Users slacken a sanding belt by raising a hand lever. It turns on an M8 bolt in a sprung rod and must draw this rod down. Measure from that pivot, with the belt tight.

- A fixed ledge faces down 35.7 mm above the pivot. The lever pushes under it through a ball bearing, 19 mm across, on an M6 screw.
- Rod force 295 N, rising 8.2 N for each mm.
- Draw the rod down at least 11 mm and stay there unheld. With the lever down, leave at least 6 mm between bearing and ledge.
- The lever leaves through an 8 mm wide slot in a wall 86 mm to the side. The slot stops it 33 degrees below and 42 degrees above level.
- A table's side plate swings past up to 135 mm from the pivot, so the hand holds it beyond that. A plastic grip will cover the end.
- Hand force: 80 N at most; it must survive 200 N.
- 1,500 a year.

The stops allow 75 degrees of swing, and the lever must stay up by itself, so the bearing has to pass its highest point before the upper stop. I set it 40 mm from the pivot, on a nose that reaches its top after 63 degrees. There the rod is down 40 + 9.5 - 35.7 = 13.8 mm; 12 degrees later it is still down 13 mm, held past centre. With the lever lowered, 8 mm stays free under the ledge.

The hand feels most as the bearing first meets the ledge. It also lifts the rod, so it needs 295 x 30 / (182 - 30) = 58 N.

The lever is one flat piece of 6 mm S235, laser cut and zinc plated, which runs freely in the 8 mm slot. The arm is 14 mm wide. With 200 N at the grip, the start of the plain arm, 60 mm out, sees 200 x 123 / 196 = 125 MPa. From 140 mm a widened tang carries the grip. The nose is tapped M6.

CAD program (CadQuery, mm):

```python
"""Tension lever."""

from math import cos, radians, sin
import cadquery as cq

HEAVY = 6
LEVER_W = 14
LEVER_REST = -33
CAM_E, CAM_R, CAM_TOP = 40, 9.5, 63  # a bearing 626 on the lever's nose passes its top 12 degrees before the stop
GRIP_FROM, GRIP_TO, GRIP_WALL = 140, 225, 3.5  # the grip begins beyond the belt table's right tilt plate


def swung(radius, angle):
    """A point at an angle from straight below a pivot."""
    return radius * sin(radians(angle)), -radius * cos(radians(angle))


def paddle():
    """The lever's tang."""
    w, end = LEVER_W / 2, GRIP_TO - GRIP_WALL
    return (
        cq.Workplane("XY")
        .polyline([(GRIP_FROM, -w), (end - 30, -w - 4), (end, -w - 2), (end, w + 2), (end - 30, w + 4), (GRIP_FROM, w)])
        .close()
        .extrude(HEAVY / 2, both=True)
        .edges(cq.selectors.BoxSelector((end - 31, -w - 5, -1), (end - 29, w + 5, 1)))
        .fillet(100)
        .edges("|Z and >X")
        .fillet(5)
    )


NOSE = swung(CAM_E, 180 - CAM_TOP - LEVER_REST)

nose_arm = (
    cq.Workplane("XY")
    .center(NOSE[0] / 2, NOSE[1] / 2)
    .slot2D(CAM_E + 2 * (CAM_R - 2), 2 * (CAM_R - 2), 90 - CAM_TOP - LEVER_REST)
    .extrude(HEAVY / 2, both=True)
)
web = (
    cq.Workplane("XY")
    .polyline([(0, -12), (60, -LEVER_W / 2), (60, LEVER_W / 2), (NOSE[0] + 5, NOSE[1]), (0, 0)])
    .close()
    .extrude(HEAVY / 2, both=True)
)

lever = (
    cq.Workplane("XY")
    .box(GRIP_FROM, LEVER_W, HEAVY, centered=(False, True, True))
    .union(paddle())
    .union(cq.Workplane("XY").circle(12).extrude(HEAVY / 2, both=True))
    .union(nose_arm)
    .union(web)
    .cut(cq.Workplane("XY").circle(4.2).extrude(HEAVY, both=True))
    .cut(cq.Workplane("XY").pushPoints([NOSE]).circle(6 / 2).extrude(HEAVY, both=True))
)

result = lever
```
